A generator's muffler, 155 mm across and lying level, is held by a steel upright on its engine side, and this part joins the two. Taking the muffler's axis at its middle as datum, the upright has two 9 mm holes for M8 bolts, 92 and 168 mm toward the engine and 42 mm below the axis, and the face that the part lies on is square to the axis, 6 mm from the middle; welded pipes can shift the muffler by up to 3 mm toward or away from the engine, and a heat shield lies 83 mm below the axis. The whole exhaust has an estimated 7 kg, or 69 N, and may shake with an estimated 1 g along the muffler's length; the part gets hot, stands in damp air and is needed 20,000 times a year.

A flat blank of 304 stainless is enough, since the upright's face and the muffler's middle lie almost in one plane. It welds to a stainless muffler without a rust-prone joint.

- **Inner edge:** cut to the muffler's radius of 77.5 over 60 degrees, which gives 82 of weld on each face.
- **Slots:** 14 x 9, lying level, so an M8 bolt can shift by 3 each way. The pipes set the muffler's place, and the plate is bolted up without straining them.
- **Thickness 3.04:** shaking along the muffler bends the plate across its thin side. If the pipes carried nothing, the first slot's section would see 69 x 92 x 6 / (72 x 3.04²) = 57 MPa. Sheet of 1.9 would see 147, close to what hot 304 yields at.
- **Outline:** it is 81 high near the muffler and narrows toward the outer bolt, where the bending falls off. Its lower inner corner is cut square, as it would otherwise end in a thin 44 degree tip.

The part in build123d (millimetres):

```python
"""Muffler plate."""

from math import radians, sin, tan
from build123d import *

GAUGE_14 = 1.9
GAUGE_11 = 3.04
AXIS_Y = 8
MUFFLER_X = -285
MUFFLER_Z = 497
MUFFLER_D = 155
ANGLE_BOLT_X = (-193, -117)
ANGLE_BOLT_Z = 455
PLATE_SLOT = 14
X = Vector(1, 0, 0)
Y = Vector(0, 1, 0)
CUT = Mode.SUBTRACT


def way_of(frame, way):
    return [round(v, 6) for v in (frame * Pos(way)).position - frame.position]


FLOOR = Location()
CLEARANCE = {2.9: 3.2, 3: 3.2, 4: 4.5, 5: 5.5, 6: 6.6, 8: 9, 10: 11}


def rounded(corners, radii, closed=True):
    """A wire through the corners, each rounded by its radius."""
    turns = []
    for i, (c, r) in enumerate(zip(corners, radii)):
        if not r:
            turns.append((c, None, c))
            continue
        u, v = (corners[i - 1] - c).normalized(), (corners[(i + 1) % len(corners)] - c).normalized()
        half = radians(u.get_angle(v)) / 2
        turns.append((c + u * (r / tan(half)), c + (u + v).normalized() * (r / sin(half) - r), c + v * (r / tan(half))))
    edges = []
    for i, (start, middle, end) in enumerate(turns):
        if middle is not None:
            edges.append(Edge.make_three_point_arc(start, middle, end))
        onward = turns[(i + 1) % len(turns)][0]
        if (closed or i + 1 < len(turns)) and (onward - end).length > 1e-6:
            edges.append(Edge.make_line(end, onward))
    return Wire(edges)


def outline(points, r=0):
    """A sketch through (u, v) or (u, v, radius)."""
    if sum(a[0] * b[1] - a[1] * b[0] for a, b in zip(points, [*points[1:], points[0]])) < 0:
        points = points[::-1]
    return Face(rounded([Vector(p[0], p[1]) for p in points], [p[2] if len(p) > 2 else r for p in points]))


def rect(u0, u1, v0, v1, r=0):
    return outline([(u0, v0), (u1, v0), (u1, v1), (u0, v1)], r)


def pad(at, wide, high, r=0):
    return rect(at[0] - wide / 2, at[0] + wide / 2, at[1] - high / 2, at[1] + high / 2, r)


def disc(d, at=(0, 0)):
    return Face(Wire.make_circle(d / 2, Plane(origin=(*at, 0))))


def level(axis, at):
    """The sketch plane across an axis: (y, z) across X, (x, z) across Y, (x, y) across Z."""
    return (Plane.YZ if axis is X else Plane.XZ if axis is Y else Plane.XY).offset(-at if axis is Y else at).location


def prism(sketch, axis, start, end, mode=Mode.ADD, taper=0, frame=FLOOR):
    """Extrudes a sketch, or several, along an axis."""
    way = Vector(way_of(frame, axis)).normalized() if frame is not FLOOR else axis
    way = way if end > start else -way
    faces = [frame * level(axis, start) * face for face in (sketch if isinstance(sketch, list) else [sketch])]
    faces = [face if face.normal_at().dot(way) > 0 else -face for face in faces]
    return extrude(faces, abs(end - start), taper=taper, mode=mode)


near = GAUGE_14 - AXIS_Y
with BuildPart() as plate:
    prism(outline([(60, 25), (105, 25, 3), (184, -32, 3), (184, -56, 3), (40, -56)]), Y, near, near + GAUGE_11)
    prism([disc(MUFFLER_D), rect(40, 58, -60, -40)], Y, near, near + GAUGE_11, CUT)
    slots = [pad((x - MUFFLER_X, ANGLE_BOLT_Z - MUFFLER_Z), PLATE_SLOT, CLEARANCE[8], CLEARANCE[8] / 2) for x in ANGLE_BOLT_X]  # take up the scatter of the welded pipes
    prism(slots, Y, near, near + GAUGE_11, CUT)

result = plate.part
```
